In an 18 V battery pack, cells stand in a block two deep and five long. Your part links four of them: it joins two in parallel and passes their current to the next two in series. The four cell centres form a square of 19.8 mm. With its middle as datum, they lie at ±9.9 mm both ways. Each cell is 18.4 mm across. The part lies flat on the cell ends, inside a window 31 mm wide across the pair. Two of these ends are plus poles. There the part passes over the rim of the can, which is minus, and an insulating ring on each cell keeps them apart. The next conductor along the pack, at another voltage, starts 22.7 mm from the datum and must stay well clear. It carries 10 A for long spells and 19 A for a moment. A 1 mm balancing lead to the protection board is soldered to it near the datum. It must weld to the cells without heating them much. The pack is sealed but may see damp. Each pack takes four, which makes 80,000 a year.

Current and welding decide this part. I use nickel-plated steel strip, 0.2 mm thick. Steel resists more than pure nickel, so a short spot-weld pulse heats the joint rather than the cell, and it costs less. The plating keeps rust off its faces.

A square of 30 x 30 mm with 4 mm corners reaches 5 mm past each cell's centre, which leaves room for weld spots. It fits the 31 mm window, and stays 7.7 mm from the next conductor.

A 6 mm hole lies over the gap between the four cells. The balancing lead is soldered close to its edge, where the strip touches no cell. Across it the strip is 24 x 0.2 = 4.8 mm² in section. Over 19.8 mm that is about 0.5 milliohm, so 10 A loses some 0.05 W.

At 80,000 a year a compound die pays: it blanks the outline and pierces the hole in one stroke, so both stay true to each other.

CAD program (FreeCAD, mm):

```python
"""Cell bridge."""

import FreeCAD as App
import Part
from FreeCAD import Vector

STRIP_T = 0.2
BRIDGE_STRIP = (-15, 15, -15, 15, 4)
STRIP_HOLE = 6

x0, x1, y0, y1, radius = BRIDGE_STRIP
strip = Part.makeBox(x1 - x0, y1 - y0, STRIP_T, Vector(x0, y0, 0))
corners = [e for e in strip.Edges if e.BoundBox.ZLength > STRIP_T / 2]
strip = strip.makeFillet(radius, corners)
strip = strip.cut(Part.makeCylinder(STRIP_HOLE / 2, STRIP_T + 2, Vector(0, 0, -1)))

result = strip
Part.show(result)
```
